A slowly turning cup store stands on a stainless deck and needs a piece that joins its base disc to the motor; 300 a year. Heights are from the deck's top. The motor hangs below, and its 8 mm shaft, flattened to 7.5, reaches up to 17 mm. Its screw heads stand 1.7 mm high within a 34 mm circle.

The disc is 6 mm acrylic with its underside at 10 mm, a central hole of 24.3 and three 4.5 mm holes on a 24.5 mm radius. The store weighs 21 N, which must not hang on the motor. Turning takes about 0.7 N m at 5 rpm. Paper dust is likely, and grease isn't allowed near the cups.

Acetal slides on stainless steel without grease, so the coupling can also be the thrust bearing. It is turned in one piece.

Its foot is a ring of 60 mm outside and 36 inside. The store's 21 N spreads over 1,810 mm², about 0.012 MPa, so wear is slight at 5 rpm. The recess inside the ring is 2.9 mm deep and clears the motor's screw heads.

The flange is 9.9 mm thick, so with the foot resting on the deck the disc sits within 0.1 mm of its height; three M4 threads hold it. A boss of 24 mm centres the disc with 0.3 mm of play. The bore is 8.05 mm, and an M4 set screw on the shaft's flat takes the torque. That screw lies 13 mm above the deck, within the disc's thickness, so it is tightened first. The disc only keeps it from falling out: an 8 mm screw ends 0.5 mm inside the boss, and with the 0.15 mm gap around the boss it can back out 0.65 mm, while the flat is only 0.5 mm deep. The shaft would then slip, so the screw must be a self-locking one with a nylon patch.

CAD program (build123d, mm):

```python
"""Hub of the turret, the cup store. z = 0 is the deck's underside, so the deck's top, the brief's datum, is at z = 3; the foot is drawn 0.1 above it."""

import math
from build123d import *

def polar(radius, angle, about=(0, 0)):
    return (about[0] + radius * math.cos(math.radians(angle)), about[1] + radius * math.sin(math.radians(angle)))


def around(radius, count, first=0, about=(0, 0)):
    return [polar(radius, first + k * 360 / count, about) for k in range(count)]


PLATE = 3
HUB_SCREWS = around(24.5, 3, 30)
DISC_Z = 13
CUT = Mode.SUBTRACT
WAYS = {"+x": (1, 0, 0), "-x": (-1, 0, 0), "+y": (0, 1, 0), "-y": (0, -1, 0), "+z": (0, 0, 1), "-z": (0, 0, -1)}


def spot(axis, at, u, v):
    return Vector({"x": (at, u, v), "y": (u, at, v), "z": (u, v, at)}[axis])


def run(corners, radii, closed=False):
    """Lines through the corners, each corner rounded by its radius."""
    ends = []
    for k, (p, r) in enumerate(zip(corners, radii)):
        if not r or not closed and k in (0, len(corners) - 1):
            ends.append((p, None, p))
            continue
        a, b = (corners[k - 1] - p).normalized(), (corners[(k + 1) % len(corners)] - p).normalized()
        half = math.acos(a.dot(b)) / 2
        ends.append((p + a * (r / math.tan(half)), p + (a + b).normalized() * (r / math.sin(half) - r), p + b * (r / math.tan(half))))
    edges = []
    for k, (start, middle, end) in enumerate(ends):
        if middle is not None:
            edges.append(Edge.make_three_point_arc(start, middle, end))
        following = ends[(k + 1) % len(ends)][0]
        if (closed or k < len(ends) - 1) and (following - end).length > 1e-6:
            edges.append(Edge.make_line(end, following))
    return Wire(edges)


def facing(axis, wire):
    face = Face(wire)
    return face if face.normal_at().dot(Vector(WAYS["+" + axis])) > 0 else -face


def discs(axis, at, points, d):
    return [facing(axis, Wire.make_circle(d / 2, Plane(spot(axis, at, *p), z_dir=WAYS["+" + axis]))) for p in points]


def posts(axis, points, d, a, b, mode=Mode.ADD):
    extrude(discs(axis, min(a, b), points, d), abs(b - a), mode=mode)


def holes(axis, points, d, a, b):
    posts(axis, points, d, a, b, CUT)


def hole(axis, d, a, b, centre=(0, 0)):
    holes(axis, [centre], d, a, b)


def turned(axis, points):
    """Revolves a half section of (diameter, place along the axis) about that axis."""
    corners = [spot(axis, p[1], p[0] / 2, 0) for p in points]
    revolve(Face(run(corners, [p[2] if len(p) > 2 else 0 for p in points], True)), Axis((0, 0, 0), WAYS["+" + axis]))


foot = PLATE + 0.1
with BuildPart() as hub:  # its foot is the turret's thrust bearing
    turned("z", [(36, foot), (60, foot), (60, DISC_Z), (24, DISC_Z), (24, 29.5), (23, 30), (8.05, 30), (8.05, 6), (36, 6)])
    holes("z", HUB_SCREWS, 4, foot, DISC_Z)
    hole("x", 4, 0, 12, (0, 16))

result = hub.part
```
